- Carries a pneumatic piston's force out to the load.
- Datum: the front shoulder; positive towards the piston.
- Ahead of it, an M16x1.5 end, 32 mm long. Behind it, flats for a 17 mm spanner, at most 7 mm long.
- The rod runs in a 20 mm bush and a lip seal, which is pushed on over the front end.
- A stack of piston parts, bore 15 mm and 89 mm long, starts at 353 mm. An M14x1.5 nut, 12.8 mm high, clamps it with 20 kN.
- Behind the stack there is room for 16 mm.
- At 12 bar: push 3,740 N, pull 3,360 N. Side load 50 N at the shoulder, 320 mm from the bush.
- Dust, damp wiping, no oiling.
- 20,000 a year.

Damp cloths and a sliding seal call for a smooth surface that does not rust. Stainless 420 gives that without a coating: both ends are turned and threaded, the flats milled, then the rod is quenched and tempered to 30 HRC, ground and polished.

The running diameter is 19.96 mm, for 0.04 mm of play in the bush. The side load bends it at 50 × 320/785 = 20 MPa. At 353 mm it steps down to 14.97 mm, and the step is the shoulder that takes the push.

The tail's thread relief, 11.7 mm across, is the weakest section: 20 kN over 107 mm² is 186 MPa. It starts 3 mm inside the stack, so the nut pulls up fully. The thread behind it is 14 mm long.

The front edge slopes at 20 degrees for 1.5 mm to spread the seal's lips. The flats run on behind it and end in square steps 1.5 mm high, which would cut the lips. So bush and seal go on over an assembly sleeve, no wider than the rod, that covers the thread and fills the flats.

The model, in FreeCAD:

```python
"""Rod."""

import FreeCAD as App
import Part
from FreeCAD import Vector
from math import radians, tan

STROKE = 300
LENGTH = 121 + STROKE  # between the mounting faces
LEAD = tan(radians(20))  # slope of the lead-ins that seals pass
CAP_L = 35.5
SPIGOT_L = 9
SPIGOT_END = CAP_L + SPIGOT_L
BUFFER_H = 4
BUFFER_PROUD = 1.5
STOP_Z = SPIGOT_END + BUFFER_PROUD
PISTON_L = LENGTH - STROKE - 2 * STOP_Z
RECESS_Z = PISTON_L / 2 + BUFFER_PROUD - BUFFER_H  # floor for buffer and cushion sleeve
PISTON_BORE = 15
SLEEVE_L = 32.5
STACK_L = 2 * (RECESS_Z + SLEEVE_L)  # the nut clamps it with 20 kN, of which 13 kN stay at -20 C
ROD_D = 20
ROD_FIT = ROD_D - 0.04  # f7
ROD_OUT = 37  # ISO 15552: shoulder ahead of the front face
ROD_THREAD, ROD_PITCH, ROD_THREAD_L = 16, 1.5, 32  # ISO 15552 rod end M16x1.5
ROD_NECK_D, ROD_NECK_L = 13.8, 3
FLATS_AF, FLATS_L, ROD_LEAD_L = 17, 6.5, 1.5
PISTON_X = LENGTH - STOP_Z - PISTON_L / 2  # middle of the piston, retracted
ROD_L = ROD_OUT + PISTON_X - STACK_L / 2
TAIL_D = PISTON_BORE - 0.03
TAIL_THREAD, TAIL_PITCH, TAIL_NECK_D, TAIL_NECK_L = 14, 1.5, 11.7, 3
TAIL_LEAD_L = (TAIL_D - TAIL_THREAD) / 2 / LEAD
TAIL_SEAT_L, TAIL_L = STACK_L - TAIL_NECK_L, STACK_L + 14
CENTRE_L = 3  # centre hole in the tail


def turned(*outline):
    """An outline of (diameter, z) points, revolved about z."""
    points = [Vector(0, d / 2, z) for d, z in outline]
    face = Part.Face(Part.makePolygon(points + points[:1]))
    return face.revolve(Vector(0, 0, 0), Vector(0, 0, 1), 360)


tail, end = ROD_L + TAIL_SEAT_L, ROD_L + TAIL_L
rod = turned((0, -ROD_THREAD_L), (ROD_THREAD - 1.5 * ROD_PITCH, -ROD_THREAD_L), (ROD_THREAD, 0.75 * ROD_PITCH - ROD_THREAD_L),
             (ROD_THREAD, -ROD_NECK_L), (ROD_NECK_D, -ROD_NECK_L), (ROD_NECK_D, 0),
             (ROD_FIT - 2 * ROD_LEAD_L * LEAD, 0), (ROD_FIT, ROD_LEAD_L), (ROD_FIT, ROD_L),
             (TAIL_D, ROD_L), (TAIL_D, tail - TAIL_LEAD_L), (TAIL_THREAD, tail),
             (TAIL_NECK_D, tail), (TAIL_NECK_D, tail + TAIL_NECK_L), (TAIL_THREAD, tail + TAIL_NECK_L),
             (TAIL_THREAD, end - 0.75 * TAIL_PITCH), (TAIL_THREAD - 1.5 * TAIL_PITCH, end),
             (2 * CENTRE_L * tan(radians(30)), end), (0, end - CENTRE_L))
for y in (FLATS_AF / 2, -FLATS_AF / 2 - ROD_D):
    rod = rod.cut(Part.makeBox(ROD_D, ROD_D, FLATS_L, Vector(-ROD_D / 2, y, 0)))

result = rod
Part.show(result)
```
